Under the front of a bench supply, each folding leg needs a block that holds its axle to the case, stops it when open and carries a rubber foot. 8,000 a year.

Sizes in mm from the axle's centre:
- Case: flat pad 2.7 above, 42 wide, from 9.5 behind to 24.5 ahead. Pilot holes for 2.9 screws 12 ahead, 14 either side. Two lugs, 29.6 apart and 4.2 wide, stand 2.7 to 6.7 behind and reach 2.5 below.
- Leg: axle 5 in diameter, 37 long; neck 29 wide, 3 thick; central cam 12 wide, 3.8 in radius. It folds rearwards and opens 115°, down and forwards.
- Foot: 12 in diameter, 3 high, centred 12 ahead, on a bench 5.8 below.
- Loads: about 12 N on the foot at the bottom of a stack; or 30 N on the open leg's tip, 37.5 from the axle, the leg 34° from vertical.
- Wiping with water and ethanol.

The case already closes the space above the axle, and its lugs close the space behind. The block therefore needs only an open seat, which an ABS injection mould forms without slides. The axle rests on the seat's floor with 0.2 mm of vertical play, all above it, so a folded leg doesn't droop.

A 29.5 mm slot lets the neck swing and guides it sideways; a 13 mm opening clears the cam. At the slot's lower front edge, a face slanted to the open leg forms the stop. Its short lever makes this the hardest-loaded spot: 30 × sin 34° × 37.5 / 4.3 = about 145 N. Spread over 16 x 1.3 mm, that is 7 MPa.

Pockets 4 mm deep from the top avoid a thick lump that would sink. Two screw heads sit in wells 4 mm deep, over 2.5 mm of plastic. A 1 mm recess locates the rubber foot.

The model, in FreeCAD:

```python
"""Foot block. About the leg's axle. It traps the axle's ends, stops the open leg and carries a rubber foot."""

import math
import FreeCAD as App
import Part
from FreeCAD import Vector

GAP = 0.1
DRAFT = 0.6
POST_FLOOR = 2.5
CLEAR = 3.2
HEAD_ROOM = 6.4
LEG_Z = 5.8
LEG_OPEN = 115
LEG_T = 3
LEG_NECK = 29
AXLE_D, CAM_W, CAM_R = 5, 12, 3.8
PAD_Z = 8.5
BLOCK_W, BLOCK_Y, BLOCK_Z = 38, (-5, 20), 2
BLOCK_POCKETS = [(6.6, (35, 2.2)), (12, (15, 10)), (17.4, (35, 2.2))]
BLOCK_SCREWS = (-14, 14)
FOOT_D = 12
FOOT_H = 3
FOOT_AHEAD = 12


def tan(degrees):
    return math.tan(math.radians(degrees))


def drafted(size, y, start, end, angle, radius=0):
    """The rectangle about (0, y) drawn along z from start to end, narrowing on its way by the angle."""
    inset = abs(end - start) * tan(angle)
    end_size = [side - 2 * inset for side in size]
    end_radius = radius - inset if radius else 0
    return Part.makeLoft([rounded(size, y, start, radius), rounded(end_size, y, end, end_radius)], True, True)


def peg(d, x, y, start, end, angle=DRAFT):
    """A boss or cored hole, d across at start and wider toward end."""
    height = abs(end - start)
    return Part.makeCone(d / 2, d / 2 + height * tan(angle), height, Vector(x, y, start), Vector(0, 0, end - start))


def rounded(size, y, z, radius=0):
    w, h = size[0] / 2 - radius, size[1] / 2 - radius
    corners = [Vector(w, y + h, z), Vector(-w, y + h, z), Vector(-w, y - h, z), Vector(w, y - h, z)]
    if not radius:
        return Part.makePolygon(corners + corners[:1])
    arcs = [Part.makeCircle(radius, c, Vector(0, 0, 1), 90 * i, 90 * i + 90) for i, c in enumerate(corners)]
    edges = []
    for arc, following in zip(arcs, arcs[1:] + arcs[:1]):
        edges += [arc, Part.LineSegment(arc.Vertexes[-1].Point, following.Vertexes[0].Point).toShape()]
    return Part.Wire(edges)


def bearing():
    """The seat in which the axle turns; the shell closes it above and behind. The play is all above, so a folded leg doesn't droop."""
    r, top = AXLE_D / 2 + GAP, PAD_Z - LEG_Z - GAP

    def point(y, z):
        return Vector(-BLOCK_W, y, z + GAP)

    seat = Part.Arc(point(0, -r), point(r * math.sqrt(0.5), -r * math.sqrt(0.5)), point(r, 0)).toShape()
    sides = Part.makePolygon([point(r, 0), point(r + 0.05, top), point(-10, top), point(-10, -r), point(0, -r)])
    return Part.Face(Part.Wire([seat] + sides.Edges)).extrude(Vector(2 * BLOCK_W, 0, 0))


def block_pockets():
    return [drafted(size, y, PAD_Z - LEG_Z, BLOCK_Z - LEG_Z + POST_FLOOR, 1, 1) for y, size in BLOCK_POCKETS]


top, bottom, slot = PAD_Z - LEG_Z, BLOCK_Z - LEG_Z, LEG_NECK + 0.5
stop = Part.makeBox(slot, 30, LEG_T, Vector(-slot / 2, -15, -LEG_T / 2))
stop = stop.rotated(Vector(0, 0, 0), Vector(1, 0, 0), LEG_OPEN)
stop = stop.common(Part.makeBox(40, 40, 20, Vector(-20, -20, -20)))

block = drafted((BLOCK_W, BLOCK_Y[1] - BLOCK_Y[0]), sum(BLOCK_Y) / 2, top, bottom, 1, 1.5)
cuts = [
    drafted((slot, 10), AXLE_D / 2 + 0.3 - 5, top, bottom, -1),
    drafted((CAM_W + 1, 2 * CAM_R + 0.8), 0, top, bottom, -1),
    stop,
    bearing(),
]
cuts += block_pockets()
cuts.append(Part.makeCylinder(FOOT_D / 2 + 0.2, 1, Vector(0, FOOT_AHEAD, FOOT_H - LEG_Z - 1)))
for x in BLOCK_SCREWS:
    cuts.append(peg(HEAD_ROOM, x, FOOT_AHEAD, top - POST_FLOOR, bottom))
    cuts.append(Part.makeCylinder(CLEAR / 2, 10, Vector(x, FOOT_AHEAD, -5)))
for tool in cuts:
    block = block.cut(tool)

result = block.removeSplitter()
Part.show(result)
```
